- Carries a gearbox on the side of an axis head and encloses the shaft coupling between them; 400 a year.
- Datum: the head's side face and the drive axis, distances outward.
- Head: 37 mm H7 bore, free for 5 inward; four M4 threads on a 52 mm circle at 45°.
- Gearbox: face at 68, pilot 40 mm and 3 long, four M5 threads on a 52 mm circle at 45°.
- Coupling: 30 mm across; the head of its clamp screw swings out to 31.9 mm. The screw lies at 46, 10.5 below the axis, and is tightened from the rear.
- Both shafts must line up closely.
- Load: 4.6 N m of drive torque; gearbox and motor, about 3.5 kg, centred some 150 out.
- Fitted with hand tools, the head first.

Alignment decides the process. Bore, 36.97 mm pilot and 40 mm recess are turned in one chucking from 6061-T6, so head and gearbox share one axis. The square foot and the holes are milled afterwards, and the part is black anodised.

The 34 mm bore leaves 2 mm round the coupling, but only about 1 mm where the clamp screw's head swings past. With a 43 mm barrel the weight gives 3.5 x 9.81 x 0.15 = 5.2 N m, or about 1 MPa, so stiffness is ample and the wall could not usefully be thicker: the M5 heads pass it by only 0.25 mm.

The foot is 46 mm square and 16 mm thick, the outer flange 60 mm round and 12 mm thick. Between them 40 mm stay open, so the screws can be laid in from the side. Both hole circles line up, and a straight key passes through the outer flange's holes to the M4 screws. The M5 screws take an angled key.

An 8 mm hole in the rear reaches the clamp screw.

The part in FreeCAD (millimetres):

```python
"""Coupling housing. Its pilot enters the head's 37 mm bore, and its recess centres the gearbox.
z = 0 lies on the head's side face; z points outward, x down and y to the rear."""

import FreeCAD as App
import Part
from FreeCAD import Vector
from math import radians, sin

CLEAR = {3: 3.4, 4: 4.5, 5: 5.5, 6: 6.6}
LEAD_IN = 0.5
HEAD_W = 64
MAIN_BEARING = (25, 37, 7)  # 6805
BELL_L, BELL_D, BELL_BORE = 68, 43, 34
BELL_SQUARE, BELL_FOOT, BELL_FLANGE, BELL_EDGE = 46, 16, 12, 0.6
BELL_PILOT = 3
PILOT_PLAY = 0.03
ACCESS_D, ACCESS_X = 8, 78  # hole in the rear for the clamp screw; 78 counts from the head's middle, so 46 from its side face
CLAMP_SCREW_R = 10.5
GEAR_D = 60
GEAR_PILOT_D = 40
GEAR_PILOT = 3
GEAR_PCD = 52
SIDES = (-1, 1)


def square(pcd):
    """Four holes on a pitch circle, at 45 degrees."""
    half = pcd / 2 * sin(radians(45))
    return [(x * half, y * half) for y in SIDES for x in SIDES]


def holes(z, spots, d, depth):
    return [Part.makeCylinder(d / 2, depth, Vector(x, y, z - depth)) for x, y in spots]


def half_section(*points):
    """Half the section of a round piece about z, as (diameter, z)."""
    corners = [Vector(d / 2, 0, z) for d, z in points]
    return Part.Face(Part.makePolygon(corners + corners[:1]))


BELL_RECESS = GEAR_PILOT + 0.5

pilot, neck = MAIN_BEARING[1] - PILOT_PLAY, BELL_L - BELL_FLANGE
section = half_section((BELL_BORE, -BELL_PILOT), (pilot - 2 * LEAD_IN, -BELL_PILOT), (pilot, LEAD_IN - BELL_PILOT), (pilot, 0), (GEAR_D, 0), (GEAR_D, BELL_FOOT),
                       (BELL_D, BELL_FOOT), (BELL_D, neck), (GEAR_D - 2 * BELL_EDGE, neck), (GEAR_D, neck + BELL_EDGE), (GEAR_D, BELL_L - 0.3), (GEAR_D - 0.6, BELL_L),
                       (GEAR_PILOT_D + 2 * LEAD_IN, BELL_L), (GEAR_PILOT_D, BELL_L - LEAD_IN), (GEAR_PILOT_D, BELL_L - BELL_RECESS), (BELL_BORE, BELL_L - BELL_RECESS))
bell = section.revolve(Vector(0, 0, 0), Vector(0, 0, 1), 360)

foot = Part.makeBox(BELL_SQUARE, BELL_SQUARE, BELL_FOOT, Vector(-BELL_SQUARE / 2, -BELL_SQUARE / 2, 0))
bell = bell.cut(Part.makeCylinder(GEAR_D, BELL_FOOT).cut(foot))

bell = bell.cut(holes(BELL_FOOT, square(GEAR_PCD), CLEAR[4], BELL_FOOT))
bell = bell.cut(holes(BELL_L, square(GEAR_PCD), CLEAR[5], BELL_FLANGE))
bell = bell.cut(Part.makeCylinder(ACCESS_D / 2, BELL_D / 2, Vector(CLAMP_SCREW_R, 0, ACCESS_X - HEAD_W / 2), Vector(0, 1, 0)))

result = bell.removeSplitter()
Part.show(result)
```
